A plastic wheel is screwed to a warm aluminium motor face, and its screws mustn't slacken as the plastic creeps. At each of four places on a 16 mm circle, the 2.5 mm thick ABS hub has a 4 mm hole, opened to 4.6 mm at its outer mouth. An M2.5 screw with a 4.7 mm head passes through and clamps with about 600 N. The part wanted here takes that clamp load, stays in the hub when the wheel is off, and holds the wheel against 92 N of outward pull at each hole. It also passes a few newtons of drive without play. With four to a wheel, 20,000 are needed a year.

The clamp load has to go from screw head to aluminium without squeezing the ABS, so I use a metal sleeve as long as the hub is thick, 2.5 mm. Brass bar turns fast and knurls well at this quantity.

The knurled body is 4.04 mm across, a 0.04 mm press in the hole. It holds the bush in the loose wheel and drives the hub without play. A 0.1 mm chamfer starts it straight. The bore is 2.8 mm, clear of the screw. At the chamfered end 5.4 mm² of brass carries 600 N, about 110 MPa.

A flange 6 mm across and 0.5 mm thick keeps the wheel on. Outside the hole's 4.6 mm mouth it bears on 11.7 mm² of plastic, so 92 N makes 8 MPa, low enough for warm ABS. It also gives the screw head a full seat. The bar has the flange's diameter, so that surface needs no turning.

The model, in CadQuery:

```python
"""Hub bush."""

import cadquery as cq

HUB_T = 2.5
HUB_HOLE_D = 4
BUSH_BORE, BUSH_PRESS, BUSH_EDGE = 2.8, 0.04, 0.1  # knurled bushes take the screws' clamp, brass on aluminium, and drive the hub
FLANGE_D, FLANGE_T = 6, 0.5

result = (
    cq.Workplane("XY")
    .circle((HUB_HOLE_D + BUSH_PRESS) / 2)  # knurled
    .extrude(HUB_T)
    .faces("<Z")
    .edges()
    .chamfer(BUSH_EDGE)
    .union(cq.Workplane("XY", origin=(0, 0, HUB_T)).circle(FLANGE_D / 2).extrude(FLANGE_T))
    .cut(cq.Workplane("XY").circle(BUSH_BORE / 2).extrude(HUB_T + FLANGE_T))
)
```
